Behind a mains supply's main board, soldered leads at up to 390 V face an earthed side wall. The wall is 3.5 mm from the board and the leads stand out 1.4 mm. We want 3 mm of air or, as here, a solid barrier. It is glued to the wall and must reach 3 mm past every live lead.

In mm, z is up from the case bottom, y back from its front. The board covers z 3–121, y 3.5–107, less a corner at z 3–17, y 3.5–35. Live leads keep within z 7–117, y 10–104, and out of the front corners: below z 20 up to y 37.5, below z 28 up to y 19, and above z 89 up to y 30, where only 24 V and alarm leads stand. No live lead comes within 3 mm of these:

- standoffs, 4.2 across, at (z, y) (21, 9), (8, 101.5), (114.5, 100.5);
- earth post, 7.1 across, at (12.6, 30);
- the wall's bends, from z 3.8 down and 120.2 up at y 29–39, and from y 108.2 back;
- the front panel, to y 6, with arms at z 7–15 to y 18.3 and z 109–117 to y 24.6.

The wall runs hot. We need 30,000 a year.

The leads leave only 3.5 − 1.4 = 2.1 mm to earthed metal, short of the 3 mm wanted, so a solid sheet has to make up the difference. I use 0.5 mm flame-retardant polycarbonate. At roughly 15 kV/mm it withstands about 7.5 kV, far above the 390 V on the leads, and it still leaves 1.6 mm between their tips and the sheet.

The sheet is flat and is cut with a steel-rule die. It measures 118 × 101 mm and covers most of the wall behind the board, so that its edge lies past the live leads. The outline steps round the earth post, the panel's arms and the wall's bends, because a sheet riding up on any of them would not lie flat.

Two standoffs place the sheet. The one at (114.5, 100.5) passes through a 4.4 mm hole, with 0.1 mm play all round, and the one at (8, 101.5) through a slot 4.4 mm wide and 5 mm long in z. The third stands in a cut-out corner, 1.4 mm from the nearest edge, so it needs no hole.

The slot and the front edge allow for the steel-rule die, which holds about ±0.25 mm. Two round holes would take only 0.1 + 0.1 = 0.2 mm of error in their spacing; the slot has (5 − 4.2) / 2 = 0.4 mm of play in z, so that hole and slot take 0.1 + 0.4 = 0.5 mm. A front edge at y 6.2 would lie only 6.2 − 6 = 0.2 mm from the panel, so I put it at y 6.5. That leaves 0.5 mm to the panel, and with 0.25 mm of die error and 0.1 mm of play the sheet still reaches 10 − 6.5 − 0.35 = 3.15 mm past the leads there.

Elsewhere such errors can leave the sheet less than 3 mm past a lead, and beside the hole and the slot it can fall short even as drawn, by 0.1 and 0.4 mm. The least is beside the slot, for a lead 3 mm from the standoff: 3 + 2.1 − 2.5 − 0.35 = 2.25 mm. The way round the sheet's edge to the wall is then still √(2.25² + 2.1²) = 3.1 mm of air, and we want 3 mm.

The edges at z 4 and 120 lie only 0.2 mm from the wall's bends, but that does no harm. At worst they run 0.35 − 0.2 = 0.15 mm onto a bend of 1.5 mm inner radius, which lifts them by 0.15² / (2 × 1.5), less than 0.01 mm.

The model, in OpenSCAD:

```openscad
// Insulator. X is the case's z (up), Y its y (back), and Z runs from the wall toward the board.

$fn = 96;

PLAY = 0.1;
STANDOFF_D = 4.2;
HOLE_R = STANDOFF_D / 2 + PLAY;
SLOT_L = 5;
MOUNTS = [[21, 9], [8, 101.5], [114.5, 100.5]];
SHEET_T = 0.5;
SHEET_EDGE = [
    [2, 43], [4, 41], [4, 34.5], [17, 34.5], [17, 16], [24.5, 16],
    [24.5, 6.5], [92, 6.5], [92, 27], [120, 27], [120, 107.5], [2, 107.5]
];
EDGE_R = 1;

// A face from corners [u, v], with inner and outer corners rounded to r.
module outline(corners, r) {
    offset(r = -r)
        offset(r = 2 * r)
            offset(delta = -r)
                polygon(corners);
}

module sheet() {
    linear_extrude(SHEET_T)
        difference() {
            outline(SHEET_EDGE, EDGE_R);
            hull()  // a slot, which takes up the die's error in the spacing
                for (side = [-1, 1])
                    translate(MOUNTS[1] + [side * (SLOT_L / 2 - HOLE_R), 0])
                        circle(HOLE_R);
            translate(MOUNTS[2])
                circle(HOLE_R);
        }
}

sheet();
```
